The head of a welding press slides on a chromed column 99.94 mm in diameter and is locked by hand at any height. This part is the upper of two clamps, 371 mm apart. Taking the column's axis as datum and x toward the weld, the head's upright plate lies across x = 185 mm and is held by four M8 screws at 18 and 62 mm to either side. A jack nut with a 32 mm body stands at x = -115 mm, with four M6 threads on a 44 mm circle in its flange below. A bought M12 x 110 hand lever enters from the near side at x = 90 mm. The sheet housing, 157 mm wide inside, is screwed on with an M5 at x = 160 mm on each side. Welding lifts the head with 3.0 kN, half of it on this clamp, and adds 2.5 kN along x. Thirty are built a year.

The clamp has to grip without tools, guide the head when loose, and leave a solid face for the upright plate. I mill it from 40 mm 6061 plate with a 100 mm bore, which gives 0.06 mm of play on the column.

A slit frees the near half as a jaw that the lever draws in. It starts at the bore and turns out through the near side at x = 113 mm, so the bolted face at 185 mm stays whole. It is 14 mm wide with 6.5 mm corners, which a 12 mm cutter can reach through the full thickness.

To hold 1.5 kN at a friction of 0.15 on two sides, the jaw must press with 5.0 kN, an easy pull for an M12 lever. Its thread is 28 mm long in the far half. Behind the column the block narrows and runs on to x = -149 mm to take the jack nut in a 32.2 mm hole.

The model, in build123d:

```python
"""Upper clamp."""

import math
from build123d import *

UP = (0, 0, 1)
DOWN = (0, 0, -1)
RIGHT = (1, 0, 0)
FRONT = (0, -1, 0)
BACK = (0, 1, 0)
CUT = Mode.SUBTRACT


def ring(diameter, count, first=0):
    """Points at even steps on a bolt circle."""
    turns = [math.radians(first + 360 * k / count) for k in range(count)]
    return [(diameter / 2 * math.cos(t), diameter / 2 * math.sin(t)) for t in turns]


PITCH = {3: 0.5, 4: 0.7, 5: 0.8, 6: 1, 8: 1.25, 10: 1.5, 12: 1.75, 16: 2}
CLEAR = {3: 3.4, 4: 4.5, 5: 5.5, 6: 6.6, 8: 9, 10: 11, 12: 13.5}
LEAD_IN = 0.5
SHEET_T = 1.5
COLUMN_D = 100
HEAD_W = 160
HEAD_INNER = HEAD_W - 2 * SHEET_T
CLAMP_ZS = (32, 403)
CLAMP_T = 40
LEVER_X = 90
CLAMP_SCREW_YS, SLIT_W, SLIT_X = (-62, -18, 18, 62), 14, 113
SLIDE_X, SLIDE_T = 185, 20
HOUSING_SCREWS = [(SLIDE_X + SLIDE_T / 2, 16), (160, CLAMP_ZS[1])]
JACK_X = -115
JACK_NUT_SCREWS = ring(44, 4, 45)


def at(point, way=UP, across=None):
    """A place whose z axis points along way, and whose x axis points across."""
    return Plane(point, x_dir=across or (BACK if way[0] else RIGHT), z_dir=way).location


def drilled(points, way, d, depth):
    with Locations(*[at(p, way) for p in points]):
        Cylinder(d / 2, depth, align=(Align.CENTER, Align.CENTER, Align.MAX), mode=CUT)


def tapped(points, way, m, depth, pitch=None):
    """A blind thread, with the tap drill three pitches deeper."""
    pitch = pitch or PITCH[m]
    drilled(points, way, m, depth)
    drilled(points, way, round(m - pitch + 0.001, 1), depth + 3 * pitch)


def eased(points, way, d, size=LEAD_IN):
    """The lead-in at the mouth of a bore."""
    with Locations(*[at(p, way) for p in points]):
        Cone(d / 2, d / 2 + size, size, align=(Align.CENTER, Align.CENTER, Align.MAX), mode=CUT)


def prism(plane, corners, depth, radius=0, mode=Mode.ADD):
    """A polygon on a plane, its corners rounded, drawn out along the plane's normal."""
    with BuildSketch(plane) as outline:
        Polygon(*corners, align=None)
        if radius:
            fillet(outline.vertices(), radius)
    extrude(outline.sketch, depth, dir=plane.z_dir, mode=mode)


def clamp_block(rear):
    """A slit collar: the lever draws the near jaw against the column."""
    half, top = HEAD_INNER / 2, CLAMP_T / 2
    prism(Plane.XY.offset(-top), [(rear, -36), (-35, -half), (SLIDE_X, -half), (SLIDE_X, half), (-35, half), (rear, 36)], CLAMP_T, 2)
    prism(Plane.XY.offset(-top), [(0, -SLIT_W / 2), (SLIT_X, -SLIT_W / 2), (SLIT_X, -half - 10), (SLIT_X + SLIT_W, -half - 10), (SLIT_X + SLIT_W, SLIT_W / 2), (0, SLIT_W / 2)], CLAMP_T, SLIT_W / 2 - 0.5, CUT)
    drilled([(0, 0, top)], UP, COLUMN_D, CLAMP_T)
    for s in (-1, 1):
        eased([(0, 0, s * top)], (0, 0, s), COLUMN_D)
    drilled([(LEVER_X, -half, 0)], FRONT, CLEAR[12], half)
    tapped([(LEVER_X, SLIT_W / 2, 0)], FRONT, 12, 28)
    tapped([(SLIDE_X, y, 0) for y in CLAMP_SCREW_YS], RIGHT, 8, 16)


with BuildPart() as part:
    clamp_block(JACK_X - 34)
    drilled([(JACK_X, 0, CLAMP_T / 2)], UP, 32.2, CLAMP_T)
    eased([(JACK_X, 0, -CLAMP_T / 2)], DOWN, 32.2)
    drilled([(JACK_X + x, y, CLAMP_T / 2) for x, y in JACK_NUT_SCREWS], UP, CLEAR[6], CLAMP_T)
    for s in (-1, 1):
        tapped([(HOUSING_SCREWS[1][0], s * HEAD_INNER / 2, 0)], (0, s, 0), 5, 10)

result = part.part
```
